Thumb-operated, this piece props a sprayer's trigger open. Origin on the valve stem's axis at the top of the trigger's nose, x toward the hand along the nose's top, trigger in its propped position.

The nose starts at x = -7.5; below z = -3.5 its front slopes back at 14°. On top it has a channel 12.9 mm wide with its floor at z = -1.3, ending at x = 12.5. The stem's 8.2 mm square head stands in the middle, up to z = -0.2. The underside is at z = -5.5. Recesses there go up to z = -4.15, parted by a ridge from x = 5.3 to 8.7 with its crest at z = -5. The front recess ends in a steep wall at x = 3.4.

The valve's cap is below, its top at z = -12.4 at x = -3 and falling 2.5° toward the front, as the nose is not quite square to the stem: flat out to 8.6 mm radius, with an 8.6 mm hole in the middle and corners reaching 9.8 mm. Prop on it with up to 44 N. Moved 6 mm forward, the piece must clear it.

Thumb force 15 N at most, often gloved and wet. 300,000 a year.

The spring's load should go straight down, not through a clip. A U-shaped leg therefore stands on the cap on two walls, about 1.5 mm thick at the foot, just outside its hole. They end 3.5 mm in front of the stem's axis, so 6 mm of travel takes them past the corners.

Two rigid rails run in the channel and keep the slider straight. Below the nose, two prongs about 15 mm long and 2.1 mm high carry the barbs. These click over the ridge with at least 0.6 mm of bite. A 32° lead and a 45° flank should give about 7 N at the thumb, still to be tested. That holds only with the trigger squeezed first, to unload the leg. Otherwise the leg rubs on the cap and under the nose: at a friction of 0.2, 2 x 0.2 x 44 = 18 N more, so 25 N in all against the 15 N allowed. The sprayer's instructions must therefore say: squeeze, then slide. The barbs' 75° backs stop the slider at the front wall, yet let a firm pull take it off.

Acetal suits prongs that flex often, and red shows the lock. The pad is 17 mm wide with 12 serrations, and hollow below to clear the stem's head. Two side slides in the mould form barbs and gaps.

CAD program (FreeCAD, mm):

```python
"""Lock slider. Drawn back, its leg stands on the cap and props the lever's nose; pushed forward, the leg drops past the hexagon."""

import FreeCAD as App
import Part
from FreeCAD import Vector
from math import cos, radians, sin, tan

DRAFT = 0.6
PLAY = 0.3  # on each side of the rails in their channel; half of it over and under the nose
FLANGE_Z = 11.6
CAP_H = 14.6
HEX_H = 5
NOSE_Z, NOSE_TILT, NOSE_X, NOSE_CHIN = 43.45, 2.5, -7.5, 14
WELL_Y = 6.45
WELL_Z = -1.3
WELL_BACK = 12.5
LEDGE_Z = -2.3
LEDGE_T = 3.2
PAD_W, PAD_FRONT, PAD_BACK, PAD_TOP = 17, -15.6, 16.2, [(-16, 4), (3, 5), (17, 3.8)]
SKIRT_Z, LEG_BACK, LEG_WALL = -3.5, -3, 1.7
SERRATIONS, SERRATION_X, SERRATION_PITCH = 12, -1.5, 1.5
PRONG_H = 2.1
BARB_X = 9.2
BARB_H = 1.4
BARB_TIP = 0.4
LOCK_RAMP = 32
STOP_RAMP = 75
LEG_Z = (FLANGE_Z + CAP_H + HEX_H - NOSE_Z + LEG_BACK * sin(radians(NOSE_TILT))) / cos(radians(NOSE_TILT))
LEG_Y, PRONG_Z = WELL_Y - PLAY, LEDGE_Z - LEDGE_T - PLAY / 2


def run(rise, angle):
    return rise / tan(radians(angle))


def chin(z):
    """How far back the front of the lever's nose lies, under the slider's skirt."""
    return NOSE_X + (SKIRT_Z - z) * tan(radians(NOSE_CHIN))


def taper(length):
    return length * tan(radians(DRAFT))


def drafted_bar(x1, x2, width, z, height):
    """A bar along x whose sides close in by the draft, from z on."""
    near, far = width / 2, width / 2 - taper(abs(height))
    section = Part.makePolygon([
        Vector(x1, -near, z), Vector(x1, near, z),
        Vector(x1, far, z + height), Vector(x1, -far, z + height), Vector(x1, -near, z),
    ])
    return Part.Face(section).extrude(Vector(x2 - x1, 0, 0))


def drafted_slot(x, length, width, z, height):
    """A round-ended bar along x, centred on x, that narrows by the draft from z on."""
    radius, reach = width / 2, (length - width) / 2
    (low, r1), (high, r2) = sorted([(z, radius), (z + height, radius - taper(abs(height)))])
    ends = []
    for centre, angle in [(x - reach, 90), (x + reach, -90)]:
        end = Part.makeCone(r1, r2, high - low, Vector(centre, 0, low), Vector(0, 0, 1), 180)
        end.rotate(Vector(centre, 0, 0), Vector(0, 0, 1), angle)
        ends.append(end)
    return drafted_bar(x - reach, x + reach, width, z, height).multiFuse(ends).removeSplitter()


def extrude_both(wire, depth):
    """Extrude a wire in the XZ plane by depth to each side."""
    return Part.Face(wire).translated(Vector(0, -depth, 0)).extrude(Vector(0, 2 * depth, 0))


def profile(points):
    """A closed polygon in the XZ plane."""
    return Part.makePolygon([Vector(x, 0, z) for x, z in points + points[:1]])


def slider_hollow():
    """Inside the leg, between the prongs and the rails, and up into the pad."""
    length, width = PAD_BACK - PAD_FRONT - 5, 2 * (LEG_Y - LEG_WALL + taper(10))
    front = drafted_slot(PAD_FRONT + LEG_WALL + 0.3 + length / 2, length, width, LEG_Z, 2 - LEG_Z)
    back = drafted_bar(0, PAD_BACK + 2, width, LEG_Z, PLAY / 2 - LEG_Z)
    return front.fuse(back).removeSplitter()


gap, tip = PLAY / 2, BARB_X + run(BARB_H, STOP_RAMP)
end = tip + BARB_TIP + run(BARB_H, LOCK_RAMP)
pad_x = (PAD_FRONT + PAD_BACK) / 2

# its foot reaches back under the nose
foot = extrude_both(
    profile([(PAD_FRONT, 0), (PAD_FRONT, LEG_Z), (LEG_BACK, LEG_Z), (LEG_BACK, PRONG_Z),
             (chin(PRONG_Z) - gap, PRONG_Z), (NOSE_X, SKIRT_Z), (NOSE_X, 0)]),
    PAD_W,
)
leg = drafted_slot(pad_x + 0.15, PAD_BACK - PAD_FRONT, 2 * LEG_Y + 0.1, SKIRT_Z, LEG_Z - SKIRT_Z).common(foot)

top_points = [Vector(x, 0, z) for x, z in PAD_TOP]
top = Part.Arc(*top_points).toShape()
sky = Part.makePolygon([top_points[2], Vector(PAD_TOP[2][0], 0, 10), Vector(PAD_TOP[0][0], 0, 10), top_points[0]])
above = extrude_both(Part.Wire([top] + sky.Edges), PAD_W)

first = SERRATION_X - PAD_TOP[0][0]
grooves = [top.valueAt(top.getParameterByLength(first + k * SERRATION_PITCH)) for k in range(SERRATIONS)]
serrations = [
    Part.makeCylinder(0.6, 2 * PAD_W, Vector(p.x, -PAD_W, p.z), Vector(0, 1, 0))
    for p in grooves
]
below = Part.makeBox(30, 2 * PAD_W, 10, Vector(NOSE_X, -PAD_W, gap - 10))

# rigid rails over the nose's floor, and barbed prongs under it
rails = extrude_both(
    profile([(NOSE_X, 1), (NOSE_X, WELL_Z + gap), (WELL_BACK - 1, WELL_Z + gap),
             (WELL_BACK - 0.5, WELL_Z + 0.7), (WELL_BACK - 0.5, 1)]),
    LEG_Y,
)
prongs = extrude_both(
    profile([(LEG_BACK - 1, PRONG_Z), (LEG_BACK - 1, PRONG_Z - PRONG_H), (end, PRONG_Z - PRONG_H), (end, PRONG_Z),
             (tip + BARB_TIP, PRONG_Z + BARB_H), (tip, PRONG_Z + BARB_H), (BARB_X, PRONG_Z)]),
    LEG_Y,
)

slider = drafted_slot(pad_x, PAD_BACK - PAD_FRONT, PAD_W, SKIRT_Z, 10).cut(above)
for groove in serrations:
    slider = slider.cut(groove)
slider = slider.cut(below).fuse(leg).fuse(rails).fuse(prongs).removeSplitter()
slider = slider.cut(slider_hollow()).removeSplitter()

result = slider
Part.show(result)
```
